This part turns rope pull into 1.94 N m about a pivot, and swings a haptic device's linkage. From the pivot, x runs toward the elbow and z along the axis. A capstan, 8 mm across its rope's centreline, stands 64.4 mm away and passes from -45° to -180° around the part; the ratio should be about 15. Two 0.5 mm ropes at 36 N arrive between z = -1.3 and 3.3 and may not bend round less than 7.5 mm diameter. One ends in an eyelet with a 3.7 mm hole, the other in a 15 N spring, 5.5 x 39 mm. The elbow, at x = 72, has two flanged 5 x 11 x 4 bearings with outer faces at z = -11 and 5, and a 2 x 10 mm stop pin 8 mm from its centre, at -100°, which stands 4 mm out of the face at z = 5. A 17 mm flange with an 8 mm spigot and three M2.5 threads at 6.2 mm radius, at 30°, 150° and 270°, bolts on at z = 5. A 2.4 mm lead enters near the elbow and leaves through the spigot. The sector has z = -6 to 6. Yearly: 450.

A rim of 60 mm radius gives 120.5 / 8 = 15.06. It runs from about -26° to -186°, enough for 135° of travel. Every gram is felt by the hand, so the 8 mm sector is hollowed 6 mm deep, to a 2 mm floor and 2.5 mm walls, with a recess for a closing plate.

It is milled from 6061-T6. Rim, pivot bore and elbow bore are cut in one clamping, the hollow from the other side.

The ropes enter over rounds of 4 mm radius, gentler than the limit. The head rope hooks on a post. The tail rope turns round a snubber first: 475° in all, at a friction of 0.2, multiplies the spring's 15 N by 5.25, so it holds about 79 N. The lead shares the head rope's window, and has a bed for a clamp.

The elbow hub is 19 mm across. Its stop pin's hole leaves only about 0.6 mm of wall outside, which a stop test must prove.

The model, in CadQuery:

```python
"""Arm."""

import math
import cadquery as cq

ARM_LENGTH = 72
ELBOW_FOLD = 26  # the least angle between an arm and its rods
ROPE_BEND = 4
ARM_BEARING = (8, 16, 5, 18, 1.1)
HUB_BEARING = (5, 11, 4, 12.6, 0.8)
TIGHT = 0.01
LEAD_IN = 0.3
SHAFT_SCREW_R = 6.2
SHAFT_SCREW_ANGLES = (30, 150, 270)
SECTOR_R, ARM_T, SIDE_PLATE_THICK, HUB_R, HUB_LENGTH, NECK_R = 60, (-3, 5), 2, 9.5, 16, 6
ARM_FRONT = 12.5
ARM_LIP = 1
ARM_LEAN = math.degrees(math.asin((ARM_FRONT - HUB_R) / ARM_LENGTH))
ARM_WALL, ARM_FLOOR, ARM_BOSS_R, ARM_POST_D, TAIL_WINDOW, HORN_FLAT = 2.5, 2, 3.5, 3.5, 9.4, 1.5
SIDE_SCREW_R, SIDE_SCREW_ANGLES, WINDOW_ANGLE, WINDOW_WIDTH = 53, (0, -90, -180), -16.5, 10
ROPE_POST = (28, -28)
SPRING_POST = (12, -36)
SNUBBER = (-40, -10)
POST_GROOVE = (2.5, 1.1)  # for the eyelet and the spring's hook: diameter and width
CLAMP_AT = (43, 2)
CLAMP_SIZE = (6, 14)
CLAMP_CORNER = 1.5
CLAMP_SCREW = 4
CLAMP_THREAD = 3.6
CLAMP_SEAT, LEAD_SLOT = 0, (2.5, 2)  # the top of the clamp's bed, and the slot in it, in which the lead is squeezed by 0.4
ELBOW_HUB_T = (ARM_T[1] - HUB_LENGTH, ARM_T[1])
ELBOW_STOP_D, ELBOW_STOP_LENGTH = 2, 10
STOP_PIN_R = 8
STOP_PIN_PROUD = 4
CROSS_PIN_D = 2.5
ELBOW_STOP_ANGLE = math.degrees(math.asin((CROSS_PIN_D + ELBOW_STOP_D) / 2 / STOP_PIN_R)) - 90 - ELBOW_FOLD


def polar(radius, angle):
    return radius * math.cos(math.radians(angle)), radius * math.sin(math.radians(angle))


def near(body, *points):
    """For each point, the upright edge nearest to it."""
    upright = body.edges("|Z")
    return body.newObject([upright.edges(cq.selectors.NearestToPointSelector((x, y, 0))).val() for x, y in points])


def level(z):
    return cq.Workplane("XY", origin=(0, 0, z))


def front_edge(x, inset=0):
    """The point at x on the arm's straight edge."""
    lean = math.radians(ARM_LEAN)
    return x, (ARM_FRONT - inset) / math.cos(lean) - x * math.tan(lean)


def arm_blank(bottom, top):
    """The arm's outline, from the tail round the sector, the neck and the elbow."""
    tail = polar(SECTOR_R, 90 - ARM_LEAN + math.degrees(math.acos(ARM_FRONT / SECTOR_R)))
    neck_angle = -math.degrees(math.asin((HUB_R + NECK_R) / (SECTOR_R + NECK_R)))
    neck_x, neck_y = polar(SECTOR_R + NECK_R, neck_angle)
    mid_x, mid_y = polar(NECK_R, (90 + 180 + neck_angle) / 2)
    touch_x, touch_y = polar(HUB_R, 90 - ARM_LEAN)
    blank = (
        level(bottom)
        .moveTo(*tail)
        .threePointArc((0, -SECTOR_R), polar(SECTOR_R, neck_angle))
        .threePointArc((neck_x + mid_x, neck_y + mid_y), (neck_x, -HUB_R))
        .lineTo(ARM_LENGTH, -HUB_R)
        .threePointArc((ARM_LENGTH + HUB_R, 0), (ARM_LENGTH + touch_x, touch_y))
        .close()
        .extrude(top - bottom)
    )
    return near(blank, tail).fillet(1)


def side_boss(side, top, depth):
    """The wall about a side screw, right (1) or left (-1), up to the given y."""
    edge = SIDE_SCREW_R - ARM_BOSS_R
    x, y = polar(ARM_BOSS_R, 225)
    return (
        level(ARM_T[0])
        .moveTo(side * edge, top)
        .lineTo(side * edge, 0)
        .threePointArc((side * (SIDE_SCREW_R + x), y), (side * SIDE_SCREW_R, -ARM_BOSS_R))
        .lineTo(side * (SECTOR_R + 10), -ARM_BOSS_R)
        .lineTo(side * (SECTOR_R + 10), top)
        .close()
        .extrude(depth)
    )


def arm_pocket():
    """The hollow under the side plate, with a window in the rim for each rope."""
    low, depth = ARM_T[0], ARM_T[1] - ARM_FLOOR - ARM_T[0]
    inside = SECTOR_R - ARM_WALL
    boss = SIDE_SCREW_R - ARM_BOSS_R
    head = head_corner()

    tail_window = level(low).center(-(SECTOR_R + 5) / 2, TAIL_WINDOW + 5).rect(SECTOR_R + 5, 10).extrude(depth)
    front_wall = (
        level(low)
        .polyline([front_edge(-ARM_LENGTH, ARM_WALL), front_edge(ARM_LENGTH, ARM_WALL), (ARM_LENGTH, ARM_LENGTH), (-ARM_LENGTH, ARM_LENGTH)])
        .close()
        .extrude(depth)
    )
    head_window = (
        cq.Workplane(cq.Plane(in_window((SECTOR_R + 8) / 2, 0, low)))
        .rect(SECTOR_R + 8, WINDOW_WIDTH)
        .extrude(depth)
    )
    low_boss = level(low).center(0, -SIDE_SCREW_R - 5).slot2D(10 + 2 * ARM_BOSS_R, 2 * ARM_BOSS_R, 90).extrude(depth)
    head_horn = (
        cq.Workplane(cq.Plane(cq.Location((0, 0, low)) * head))
        .moveTo(0, ROPE_BEND)
        .lineTo(20, ROPE_BEND)
        .lineTo(20, 0)
        .lineTo(ROPE_BEND, 0)
        .threePointArc(polar(ROPE_BEND, 225), (0, ROPE_BEND))
        .close()
        .extrude(depth)
    )
    pocket = (
        level(low)
        .circle(inside)
        .extrude(depth)
        .union(tail_window)
        .cut(front_wall)
        .union(head_window)
        .cut(low_boss)
        .cut(side_boss(1, 20, depth))
        .cut(side_boss(-1, TAIL_WINDOW, depth))
        .cut(head_horn)
    )

    corners = [(side * ARM_BOSS_R, -inside) for side in (-1, 1)] + [(side * inside, -ARM_BOSS_R) for side in (-1, 1)] + [(boss, HUB_R)]
    pocket = near(pocket, *corners, (head * cq.Location((0, -ROPE_BEND, 0))).toTuple()[0][:2]).fillet(2.2)
    pocket = near(pocket, (-boss, TAIL_WINDOW)).fillet(ROPE_BEND)

    posts = level(low).pushPoints([ROPE_POST, SPRING_POST]).circle(ARM_POST_D / 2).extrude(depth)
    snubber = level(low).center(*SNUBBER).circle(ROPE_BEND).extrude(depth)
    clamp_bed = (
        clamp_plane()
        .rect(*CLAMP_SIZE)
        .extrude(ARM_T[1] - ARM_FLOOR - CLAMP_SEAT)
        .edges("|Z")
        .fillet(CLAMP_CORNER)
    )
    return pocket.cut(posts).cut(snubber).cut(clamp_bed)


def in_window(along, across, z=0):
    """A place in line with the rim's window; x points out through it."""
    return cq.Location((0, 0, z), (0, 0, 1), WINDOW_ANGLE) * cq.Location((along, across, 0))


def rope_horns():
    """The centres of the two rounds over which the ropes leave the rim."""
    r = SECTOR_R - ROPE_BEND
    return [(r, WINDOW_ANGLE - math.degrees(math.asin((WINDOW_WIDTH / 2 + ROPE_BEND) / r))), (r, -180 - math.degrees(math.asin((TAIL_WINDOW - ROPE_BEND) / r)))]


def head_corner():
    """The centre of the round over which the head rope turns from its window to its post."""
    return cq.Location((*polar(*rope_horns()[0]), 0)) * in_window(-HORN_FLAT, 0)


def clamp_plane():
    return cq.Workplane(cq.Plane(in_window(*CLAMP_AT, CLAMP_SEAT)))


def clamp_screws():
    return [(0, side * CLAMP_SCREW) for side in (-1, 1)]


def plate_recess():
    """What is milled off the arm to take the side plate: all but the lip and the hub."""
    corner = front_edge(ARM_LENGTH - HUB_R, ARM_LIP)
    x, y = polar(HUB_R, 225)
    recess = (
        level(ARM_T[0])
        .moveTo(*front_edge(-ARM_LENGTH, ARM_LIP))
        .lineTo(*corner)
        .lineTo(ARM_LENGTH - HUB_R, 0)
        .threePointArc((ARM_LENGTH + x, y), (ARM_LENGTH, -HUB_R))
        .lineTo(ARM_LENGTH, -ARM_LENGTH)
        .lineTo(-ARM_LENGTH, -ARM_LENGTH)
        .close()
        .extrude(-SIDE_PLATE_THICK)
    )
    return near(recess, corner).fillet(2.2)


def bearing_seat(ends, size=HUB_BEARING):
    """Half section (radius, z) of the seat for two flanged bearings, between two faces."""
    (low, high), (_, outside, _, flange, deep) = ends, size
    seat, recess = (outside - TIGHT) / 2, flange / 2 + 0.1
    mouth = [(0, 0), (recess, 0), (recess, deep), (seat + LEAD_IN, deep), (seat, deep + LEAD_IN)]
    return [(r, low + z) for r, z in mouth] + [(r, high - z) for r, z in mouth[::-1]]


low, high = ARM_T
lip = low - SIDE_PLATE_THICK
elbow_hub = level(lip).center(ARM_LENGTH, 0).circle(HUB_R).extrude(ELBOW_HUB_T[0] - lip)
arm = arm_blank(lip, high).cut(plate_recess()).union(elbow_hub).cut(arm_pocket())
arm = near(arm, *(polar(SECTOR_R, a + side) for (_, a), side in zip(rope_horns(), (2, -2)))).fillet(ROPE_BEND)

elbow_seat = (
    cq.Workplane("XZ", origin=(ARM_LENGTH, 0, 0))
    .polyline(bearing_seat(ELBOW_HUB_T))
    .close()
    .revolve(360, (0, 0, 0), (0, 1, 0))
)
arm = (
    arm.cut(elbow_seat)
    .copyWorkplane(level(high))
    .pushPoints([(0, 0)])
    .cskHole(ARM_BEARING[0], ARM_BEARING[0] + 2 * LEAD_IN, 90)
    .copyWorkplane(level(high))
    .pushPoints([polar(SHAFT_SCREW_R, a) for a in SHAFT_SCREW_ANGLES])
    .hole(2.7)
)

side_screws = (
    level(low)
    .pushPoints([polar(SIDE_SCREW_R, a) for a in SIDE_SCREW_ANGLES])
    .circle(2.5 / 2)
    .extrude(5)
)
elbow_stop = (
    cq.Workplane("XY", origin=(ARM_LENGTH, 0, high))
    .center(*polar(STOP_PIN_R, ELBOW_STOP_ANGLE))
    .circle(ELBOW_STOP_D / 2)
    .extrude(-(ELBOW_STOP_LENGTH - STOP_PIN_PROUD + 1))
)
arm = arm.cut(side_screws).cut(elbow_stop)

lead_slot = clamp_plane().rect(CLAMP_SIZE[0], LEAD_SLOT[0]).extrude(LEAD_SLOT[1])
clamp_threads = clamp_plane().pushPoints(clamp_screws()).circle(2 / 2).extrude(CLAMP_THREAD)
arm = arm.cut(lead_slot).cut(clamp_threads)

groove = level(-POST_GROOVE[1] / 2).pushPoints([ROPE_POST, SPRING_POST])
post_cores = groove.circle(POST_GROOVE[0] / 2).extrude(POST_GROOVE[1])
post_grooves = (
    level(-POST_GROOVE[1] / 2)
    .pushPoints([ROPE_POST, SPRING_POST])
    .circle(ARM_POST_D)
    .extrude(POST_GROOVE[1])
    .cut(post_cores)
)
result = arm.cut(post_grooves)
```
